- Covers the board of a stepper motor driver, keeps fingers off it and lets warm air out.
- Datum: the heat sink's flat face, at the middle of the board; x points to the plugs.
- Heat sink: 118 mm long in y, M3 threads at y = ±55.2. An upright wall stands at x = -36.5.
- Board: 67 x 98 mm, its top 7.6 mm up.
- Plug headers reach x = 33.9. The plugs' bodies start at x = 36.5 outside. Their noses pass between 8.6 and 17.2 mm up, each row 30.3 mm wide, centred at y = -30.5 and +24.
- Setting switches between the rows must be reachable. Two lamps at y = 44, 9.6 mm up, must be seen.
- Height: 28 mm at most.
- Power parts inside, so the cover must not feed a flame.
- 3,000 a year.

Only 2.6 mm lies between headers and plugs, and the wall has to fit there. It is 1.8 mm thick, with its outer face at x = 36.3.

A box with this many openings, 3,000 times a year, is a moulding. ABS V0 puts itself out. The cover is 72.6 x 104 x 22.5 mm with 1° of draft, and opens downward.

One window, 85.8 x 9.6 mm, serves both rows of plugs and the switches between them; a small slot shows the lamps. Both are in the same wall, so one slide forms them.

Each end wall has 14 vents, 1.3 x 12 mm: tall enough for air, too narrow for a finger. Each end needs a slide of its own.

Tabs 15 mm wide and 2 mm thick stand out 6.5 mm at both ends and take the two M3 screws.

The part in build123d (millimetres):

```python
"""Driver cover. Its origin is the middle of its rim."""

import math
from build123d import *

CLEAR = {2.5: 2.7, 3: 3.4, 5: 5.5}
SINK_LENGTH = 118
SINK_TOP = 11.5
COVER = (72.6, 104, 22.5)
COVER_WALL, COVER_BEVEL, COVER_DRAFT, COVER_EDGE, COVER_FILLET = 1.8, 3, 1, 1, 0.5
TAB, TAB_THICK, TAB_CORNER, TAB_ROOT, TAB_SCREW_SPAN = (15, 117), 2, 2, 0.4, 110.4
VENTS, VENT, VENT_PITCH, VENT_X, VENT_Z = 7, (1.3, 12), 3.3, 19, 10
BOARD_THICK = 1.6
STANDOFF = 6
BOARD_Z = SINK_TOP + STANDOFF
BOARD_TOP = BOARD_Z + BOARD_THICK
POLE_PITCH, POWER_Y, SIGNAL_Y = 5.08, 28.5, 83  # pluggable terminals of 5.08 pitch
SWITCH_AT = (67, (POWER_Y + SIGNAL_Y) / 2)
LAMP_Y = 103
UP = (Align.CENTER, Align.CENTER, Align.MIN)


def slope(degrees):
    return math.tan(math.radians(degrees))


def cover_body(inset):
    """The cover's drafted, bevelled box, or the room inside it."""
    with BuildPart() as part:
        with BuildSketch():
            Rectangle(COVER[0] - 2 * inset, COVER[1] - 2 * inset)
        extrude(amount=COVER[2] - inset, taper=COVER_DRAFT)
        ridge, top = COVER[1] / 2 - COVER_BEVEL - inset * slope(22.5), COVER[2] - inset
        with BuildSketch(Plane.YZ):
            Polygon((-ridge - top, 0), (ridge + top, 0), (ridge, top), (-ridge, top), align=None)
        extrude(amount=COVER[0], both=True, mode=Mode.INTERSECT)
        fillet(part.edges().filter_by(lambda edge: edge.center().Z > 0.1), COVER_FILLET if inset else COVER_EDGE)
    return part.part


def cover_vents():
    """Both end walls' slots, as a sketch in (x, z)."""
    with BuildSketch() as vents:
        with Locations((-VENT_X, VENT_Z), (VENT_X, VENT_Z)), GridLocations(VENT_PITCH, 0, VENTS, 1):
            RectangleRounded(*VENT, 0.4)
    return vents.sketch


def cover_windows():
    """One opening for the plugs and the switches, and one for the lamps, as a sketch in (y, z)."""
    middle, board = SINK_LENGTH / 2, BOARD_TOP - SINK_TOP
    with BuildSketch() as windows:
        with Locations((SWITCH_AT[1] - middle, board + 5.4)):
            RectangleRounded(SIGNAL_Y - POWER_Y + 6 * POLE_PITCH + 0.8, 9.6, 0.5)
        with Locations((LAMP_Y - middle, board + 2)):
            SlotOverall(5.5, 3)
    return windows.sketch


vents, windows = cover_vents(), cover_windows()
with BuildPart() as part:
    add(cover_body(0))
    with BuildSketch():
        RectangleRounded(*TAB, TAB_CORNER)
    extrude(amount=TAB_THICK, taper=COVER_DRAFT)
    roots = part.edges().filter_by(Axis.X).filter_by_position(Axis.Z, TAB_THICK - 0.1, TAB_THICK + 0.1)
    fillet(roots.filter_by_position(Axis.Y, -COVER[1] / 2, COVER[1] / 2), TAB_ROOT)
    add(cover_body(COVER_WALL), mode=Mode.SUBTRACT)
    extrude(Plane.XZ * vents, amount=COVER[1], both=True, mode=Mode.SUBTRACT)
    extrude(Plane.YZ * windows, amount=COVER[0], mode=Mode.SUBTRACT)
    with GridLocations(0, TAB_SCREW_SPAN, 1, 2):
        Cylinder(CLEAR[3] / 2, TAB_THICK, align=UP, mode=Mode.SUBTRACT)

result = part.part
```
